- Presses a damp cloth on the floor under a small robot, follows uneven places and stays on when the robot is lifted.
- Datum: the ground; Y from the robot's centre line; all of it is centred on one line across the robot.
- Cloth: 45 x 140 mm, held by two hook strips of 15 x 130 mm, 13 mm before and behind that line. The strips' upper face lies at Z 2.5.
- Robot's underside: Z 6. The plate must be able to rise by at least 1.5 mm.
- Guides: 3.6 mm holes at Y ±50, from Z 20 to 21.6.
- Springs round the guides: 4.4 mm inside, 0.23 N each, pushing down from Z 20.
- Keepers: walls at Y ±66.6 (outer face), top at Z 14, each beside a floor slot of 8.3 x 2.8 mm that runs outward from it.
- Peeling off the cloth pulls with 3 to 13 N.
- Snapped on once by hand, and stays on when the cloth is changed; 200,000 a year.

The plate is as large as the cloth and 1.5 mm thick, so it can rise 2 mm before it meets the underside. It is ABS, which stands damp and makes springy hooks.

Two pins of 3 mm reach up to 23.5 mm. They carry the springs and slide in the guide holes, and are long enough to stay in them when the plate hangs 1 mm lower.

Two hooks pass through the floor slots. Their barbs start at 15 mm, 1 mm above the keepers, so they touch nothing while the cloth is on the floor. The barbs face inward: peeling pulls the plate's middle down, its ends tilt, and the hooks lean harder onto the keepers.

To snap in, a hook 1.2 mm thick bends by about 0.85 mm over 11 mm, a strain of 1.5 x 1.2 x 0.85 / 121 = 1.3%, which ABS stands repeatedly.

A window under each barb lets the mould form its underside from below, without slides.

CAD program (build123d, mm):

```python
"""Mop plate. X runs forward from the robot's centre, so the line that the plate is centred on lies at X -26.5; Z is the height above the ground."""

import math
from build123d import *

DRAFT = 1
CORE_DRAFT = 0.5
SHUT_OFF = 4  # lean of faces where the halves of a mould meet
LEAD_IN = 0.3
BODY_R = 118
PLAY = 0.2
CLOTH_X, CLOTH_SIZE, CLOTH_R, CLOTH_T = -26.5, (45, 140), 8, 1.5
PAD_T = 0.5
MOP_T = 1.5
MOP_DROP = 1
MOP_Z = CLOTH_T + 2 * PAD_T
MOP_TOP = MOP_Z + MOP_T
MOP_PIN_Y = 50
MOP_PIN_D = 3
MOP_PIN_TOP = 23.5
MOP_HOOK_W = 8
MOP_HOOK_T = 1.2
MOP_BARB = 1.1
MOP_LEDGE = 14
MOP_HOOK_Y, MOP_HOOK_LEAN, MOP_WINDOW = 67, 0.15, 3.5  # the hooks' inner faces, and the windows under their barbs


def tan(degrees):
    return math.tan(math.radians(degrees))


MOP_PINS = [(CLOTH_X, -MOP_PIN_Y), (CLOTH_X, MOP_PIN_Y)]
CUT = Mode.SUBTRACT


def slab(length, width, at=(0, 0), radius=0, turn=0):
    """A rectangle, with round corners if a radius is given."""
    with BuildSketch() as sketch:
        with Locations(at):
            if radius:
                RectangleRounded(length, width, radius, rotation=turn)
            else:
                Rectangle(length, width, rotation=turn)
    return sketch.sketch


def drafted(sketch, root, tip, draft=DRAFT, mode=Mode.ADD):
    """Extrudes a sketch from the height root to the height tip, narrowing by the draft."""
    with BuildPart() as block:
        extrude(sketch, abs(tip - root), dir=(0, 0, 1), taper=draft)
    add((block.part if tip > root else block.part.mirror(Plane.XY)).moved(Pos(0, 0, root)), mode=mode)


def turned(profile, at=(0, 0), rounds=(), mode=Mode.ADD):
    """Revolves a profile of (radius, z) about a vertical axis; rounds lists (corner, radius)."""
    with BuildSketch(Plane.XZ) as section:
        Polygon(*profile, align=None)
        for corner, radius in rounds:
            fillet(section.vertices().sort_by_distance((*profile[corner], 0))[0], radius)
    with BuildPart() as ring:
        revolve(section.sketch, Axis.Z)
    add(ring.part.moved(Pos(*at)), mode=mode)


def post(at, d, root, tip, draft=DRAFT, mode=Mode.ADD):
    """A round boss or cored hole, d across at its tip and wider toward its root."""
    turned([(0, root), (d / 2 + abs(tip - root) * tan(draft), root), (d / 2, tip), (0, tip)], at, mode=mode)


def hook_pair(profile, x, width, root, way=1):
    """A profile of (y, z) on both sides of the middle, as wide as given at its root and narrowing upward (way 1) or downward."""
    with BuildPart() as pair:
        with BuildSketch(Plane.YZ.offset(x)):
            for side in (1, -1):
                Polygon(*[(side * y, z) for y, z in profile][::side], align=None)
        extrude(amount=width, both=True)
        drafted(slab(width, 2 * BODY_R, (x, 0)), root, root + way * (max(abs(z - root) for _, z in profile) + 1), SHUT_OFF, Mode.INTERSECT)
    return pair.part


def mop_hook_windows():
    """The windows through the plate that form the undersides of its two barbs."""
    y, under = MOP_HOOK_Y - MOP_HOOK_LEAN, MOP_LEDGE + MOP_DROP
    mouth, crest = MOP_HOOK_Y - MOP_WINDOW, under + LEAD_IN
    return hook_pair([(mouth, MOP_Z), (MOP_HOOK_Y, MOP_Z), (y, under), (y - MOP_BARB, under), (y - MOP_BARB, crest), (mouth + 1, crest)], CLOTH_X, MOP_HOOK_W + PLAY, MOP_Z)


with BuildPart() as plate:
    drafted(slab(*CLOTH_SIZE, (CLOTH_X, 0), CLOTH_R), MOP_Z, MOP_TOP, 0)
    for at in MOP_PINS:  # each carries a spring, and slides in its guide hole
        post(at, MOP_PIN_D, MOP_TOP, MOP_PIN_TOP, CORE_DRAFT)
    chamfer(plate.edges().group_by(Axis.Z)[-1], 0.6)
    # Two hooks keep the plate when the robot is lifted; their barbs face inward, so they grip harder as peeling off the cloth bows the plate
    y, under = MOP_HOOK_Y - MOP_HOOK_LEAN, MOP_LEDGE + MOP_DROP
    tip = under + 2.6
    add(hook_pair([(MOP_HOOK_Y, MOP_Z), (MOP_HOOK_Y + MOP_HOOK_T, MOP_Z), (y + 0.95, tip), (y + 0.1, tip), (y - MOP_BARB, under + 0.5), (y - MOP_BARB, under), (y, under)], CLOTH_X, MOP_HOOK_W + PLAY, MOP_Z))
    add(mop_hook_windows(), mode=CUT)

result = plate.part
```
